A servo nods our robot's head, but its small output bearing must not carry the head. Design the link that takes the torque from the servo and the weight to a separate bush.

Distances run outward from the face of the servo's disc horn. The horn is 20 mm in diameter and 4 mm thick, with four M3 threads, a quarter turn apart, on a 14 mm circle. A greased bronze bush with a 20 mm bore covers 3 to 9.8 mm. Its plate has 0.2 mm of play round its screws, so that the bush can be set to the link. The head's bracket, 3 mm thick, clamps on at 10 mm, with M3 screws going right through to three of the horn's threads. Inboard of the bush, fixed spacers leave a radius of 12.4 mm.

Torque peaks at 2 N m, and the bush sees about 50 N. The motion is slow, 15° each way, for years of lessons. 20 a year.

The link must be true to the horn and to the bush at once, so it is a turned piece with a cup at one end and a journal at the other. Stainless 303 turns easily and needs no plating, which would spoil the running fit.

The cup is 20.08 mm inside and 1.5 mm deep, and centres on the horn's rim. Outside it is 24 mm, which clears the spacers and leaves a wall of almost 2 mm. It ends at 2.5 mm, half a millimetre before the bush.

The journal is 19.92 mm, giving 0.08 mm of play, and runs out to 10 mm. The bracket therefore clamps on steel and stays 0.2 mm off the bush. At 50 N the bush sees about 0.4 MPa.

Three 3.4 mm holes pass the screws. At 2 N m each carries 2/(3 × 0.007) = 95 N. A 6 mm hole runs through the middle.

CAD program (CadQuery, mm):

```python
"""Tilt hub. Z runs outward along the tilt axis, and the horn's face lies at z = 39."""

import cadquery as cq

CLEAR = {2: 2.4, 3: 3.4, 4: 4.5, 5: 5.5, 6: 6.6, 8: 9}
SHEET_T = 3
SERVO_EARS = (54.5, 2.5)
HORN_D = 20
HORN_PCD = 14
HORN_TOP = 16.5
YOKE_X = 28
TILT_SERVO_X = YOKE_X - SHEET_T - SERVO_EARS[1]
PIVOT_FLOAT = 0.2  # gap between the head's bracket and the bush
HORN_X = TILT_SERVO_X + HORN_TOP
TILT_SPACER = (6, 15)
TILT_JOURNAL_D = 20
TILT_PLAY = 0.08
TILT_BUSH_FLANGE = (25, 2.8)
TILT_CUP = (24, 1.5, 4)
TILT_HUB_BORE_D = 6
TILT_PLATE_X = YOKE_X + TILT_SPACER[1]
TILT_HUB_X = TILT_PLATE_X + SHEET_T + TILT_BUSH_FLANGE[1] + PIVOT_FLOAT


def stepped(steps, inward):
    """The radius and height of each corner of (diameter, from, to) steps, with a lead-in at both ends."""
    points = [(d / 2, z) for d, z0, z1 in steps for z in (z0, z1)]
    (r0, z0), (r1, z1) = points[0], points[-1]
    return [(r0 - inward, z0), (r0, z0 + abs(inward)), *points[1:-1], (r1, z1 - abs(inward)), (r1 - inward, z1)]


def half_section(outside, inside, edge):
    """The section of a turned piece, to revolve about Z."""
    return cq.Workplane("XZ").polyline(stepped(outside, edge) + stepped(inside, -edge)[::-1]).close()


TILT_CUP_X = (HORN_X - TILT_CUP[1], HORN_X - TILT_CUP[1] + TILT_CUP[2])
TILT_HUB_STEPS = ([(TILT_CUP[0], *TILT_CUP_X), (TILT_JOURNAL_D - TILT_PLAY, TILT_CUP_X[1], TILT_HUB_X)],
                  [(HORN_D + TILT_PLAY, TILT_CUP_X[0], HORN_X), (TILT_HUB_BORE_D, HORN_X, TILT_HUB_X)])
FINE_EDGE = 0.3

horn_holes = (
    cq.Workplane("XY", origin=(0, 0, HORN_X))
    .polarArray(HORN_PCD / 2, -90, 180, 3)
    .circle(CLEAR[3] / 2)
    .extrude(TILT_HUB_X - HORN_X)
)
hub = half_section(*TILT_HUB_STEPS, FINE_EDGE).revolve(360, (0, 0, 0), (0, 1, 0)).cut(horn_holes)

result = hub
```
